- Carries feed wheel, upright drive shaft and needle plate of a post-bed sewing machine.
- Datum: shaft axis and bed's face; x toward the needle, y rearward, millimetres.
- Base plate: top at 7, 18 bore on the axis, M5 screws at x -18.4, y -5 and 12.
- Shaft: 8, in bushes 8 x 14 x 12 below and 8 x 12 x 12 above, between gear faces at -44 and 154.5. Its top pinion, 10.7 across, is fixed on.
- Wheel: 26 in diameter, axis along x at height 167.5, teeth at x 5.9 to 8.4; M3 stud seated at x 2.2.
- Needle plate: stands at 156, bears at x -3.4, with a window there for the pinion, 12 wide up to height 163; M3 at y ±10, height 165.
- Covers: at y ±19; M4 at x 4.6, heights 105.5 and 139.5, and x -3.4, height 32.5. The front one goes over an 8 dowel at x -9.4, height 16.5.
- Next post: from x 10.9.
- Load: 100 N down, 30 N along y at the wheel.
- 2,000 a year.

Shaft, wheel and needle plate must keep their places to each other, so one iron casting holds all their seats. It is cast on its side, milled on five faces and painted.

**Bore.** The pinion cannot pass the bushes, and the wheel's stud sits above it, so shaft and upper bush both come in from below. The bore therefore steps 14, 13, 12 and 11 mm. The bush passes freely up to its 12 mm seat and stops at 154.4 mm.

**Neck.** It is turned to 17.96 mm for the base plate's bore and reaches down to -43.9 mm, which leaves the lower gear 0.1 mm. 

**Top.** A 28 mm recess gives the wheel 1 mm all round, and a 20 mm one behind it takes its gear.

**Body.** It ends at x 9.9, 1 mm short of the next post. A pocket in the rear saves iron. At the pocket's lower end 30 N x 138 mm = 4.1 N m, on some 3,300 mm³, gives 1.2 MPa.

The part in CadQuery (millimetres):

```python
"""Feed post. x counts from the bed's left end, so the shaft's axis stands at x = 96.4; z = 0 is the bed's face."""

import cadquery as cq

PLAY = 0.04  # comes off a shaft that runs or slides in its bore
END_PLAY = 0.1
DRAFT, POCKET_DRAFT = 1, 2  # degrees outside and inside
ROOT = 3
SMALL_SEAT = 12
SMALL_BUSH = 12
FEED_SHAFT = (0, -64)
MITRE_BACK = 20
PINION_BACK = 13
POST_SHAFT_X = 96.4
PLATE_THICK = 7
POST_HALF = 19
FEED_PLATE_X = (7.5, 106.3)
FEED_POST_SCREWS = [(78, -5), (78, 12)]
POST_COVER_SCREWS = [(101, 139.5), (101, 105.5), (93, 32.5)]
FEED_POST_DOWEL = (87, 16.5)
FEED_POST_TOP = 156
NEEDLE_PLATE_X, NEEDLE_PLATE_SCREWS = 91, [(-10, 165), (10, 165)]  # screws
PLATE_WALL = 2
WHEEL_D, WHEEL_Z, WHEEL_SEAT_X = 26, 167.5, 98.6  # the teeth stand 0.5 over the plate
POST_STOCK = 2.5
POST_NECK = 18
POST_NECK_END, POST_BORE_TOP, WHEEL_RECESS_X = FEED_SHAFT[1] + MITRE_BACK + END_PLAY, 163, 101.8
POST_BORE, POST_PASSAGE, PINION_ROOM, PINION_STOP = 14, 13, 11, WHEEL_Z - PINION_BACK - END_PLAY  # the pinion's bush passes freely up to its seat, and is pressed to the stop
FEED_POCKET = (87, 100.5)
POCKET_Z = (42, 99)
POST_BORE_STEPS = [(POST_BORE, POST_NECK_END, POCKET_Z[1]), (POST_PASSAGE, POCKET_Z[1], PINION_STOP - SMALL_BUSH),
                   (SMALL_SEAT, PINION_STOP - SMALL_BUSH, PINION_STOP), (PINION_ROOM, PINION_STOP, POST_BORE_TOP)]
PLATE_SEAT_X, PLATE_SEAT_HALF, PLATE_SEAT_TOP = NEEDLE_PLATE_X + PLATE_WALL, 16.5, 171.5  # the needle plate's legs stand clear of it


def post_pocket(x0, x1, stock):
    """Lightens a post from behind."""
    z0, z1 = POCKET_Z
    sketch = cq.Sketch().rect(z1 - z0, x1 - x0).vertices().fillet(4)
    return (
        cq.Workplane("ZX", origin=((x0 + x1) / 2, 1, (z0 + z1) / 2))
        .placeSketch(sketch)
        .extrude(POST_HALF + stock - 1, taper=-POCKET_DRAFT)
        .faces("<Y").edges().fillet(ROOT)
    )


def feed_post_casting(stock=POST_STOCK):
    """Parted at y = 0; of its outer sides only the left one stays as cast."""
    right, sole, top = FEED_PLATE_X[1] + stock, PLATE_THICK - stock, FEED_POST_TOP + 2
    sketch = cq.Sketch().polygon(
        [(72, sole), (right, sole), (right, top), (90.5, top), (80.5, 139), (80.5, 36), (72, 14), (72, sole)]
    )
    for x, z, radius in [(80.5, 139, 6), (80.5, 36, 8), (72, 14, 3)]:
        sketch = sketch.reset().vertices(cq.selectors.NearestToPointSelector((x, z, 0))).fillet(radius)
    return (
        cq.Workplane("XZ")
        .placeSketch(sketch.reset())
        .extrude(POST_HALF + stock, taper=DRAFT)
        .mirror("XZ", union=True)
        .cut(post_pocket(*FEED_POCKET, stock))
    )


right = FEED_PLATE_X[1]
post = feed_post_casting().intersect(
    cq.Workplane("XY", origin=(60, 0, PLATE_THICK))
    .box(right - 60, 2 * POST_HALF, FEED_POST_TOP - PLATE_THICK, centered=(False, True, False))
)

# seat of the needle plate
seat = (
    cq.Workplane("XY", origin=(PLATE_SEAT_X, 0, FEED_POST_TOP))
    .box(right - PLATE_SEAT_X, 2 * PLATE_SEAT_HALF, PLATE_SEAT_TOP - FEED_POST_TOP, centered=(False, True, False))
    .edges("|Z and <X").fillet(2)
    .cut(
        cq.Workplane("XZ", origin=(0, POST_HALF, 0))
        .polyline([(PLATE_SEAT_X, PLATE_SEAT_TOP - 3.5), (PLATE_SEAT_X + 3.5, PLATE_SEAT_TOP), (PLATE_SEAT_X, PLATE_SEAT_TOP)])
        .close()
        .extrude(2 * POST_HALF)
    )
)
neck = (
    cq.Workplane("XY", origin=(POST_SHAFT_X, 0, POST_NECK_END))
    .circle((POST_NECK - PLAY) / 2)
    .extrude(PLATE_THICK + 1 - POST_NECK_END)
    .faces("<Z").edges().chamfer(0.5)
)
post = post.union(seat).union(neck)

for d, x in [(WHEEL_D + 2, WHEEL_RECESS_X), (20, WHEEL_SEAT_X)]:
    post = post.cut(cq.Workplane("YZ", origin=(x, 0, WHEEL_Z)).circle(d / 2).extrude(right - x))
for d, start, end in POST_BORE_STEPS:
    post = post.cut(cq.Workplane("XY", origin=(POST_SHAFT_X, 0, start)).circle(d / 2).extrude(end - start))
post = post.cut(
    cq.Workplane("YZ", origin=(NEEDLE_PLATE_X, 0, 0))
    .pushPoints([(0, WHEEL_Z), *NEEDLE_PLATE_SCREWS])
    .circle(3 / 2)
    .extrude(right - NEEDLE_PLATE_X)
)
for side in (-1, 1):
    post = post.cut(
        cq.Workplane("XZ", origin=(0, side * POST_HALF, 0))
        .pushPoints(POST_COVER_SCREWS)
        .circle(4 / 2)
        .extrude(side * 9)
    )
post = post.cut(
    cq.Workplane("XZ", origin=(0, -POST_HALF, 0)).pushPoints([FEED_POST_DOWEL]).circle(8 / 2).extrude(-9)
)
post = post.cut(
    cq.Workplane("XY", origin=(0, 0, PLATE_THICK)).pushPoints(FEED_POST_SCREWS).circle(5 / 2).extrude(11)
)

result = post
```
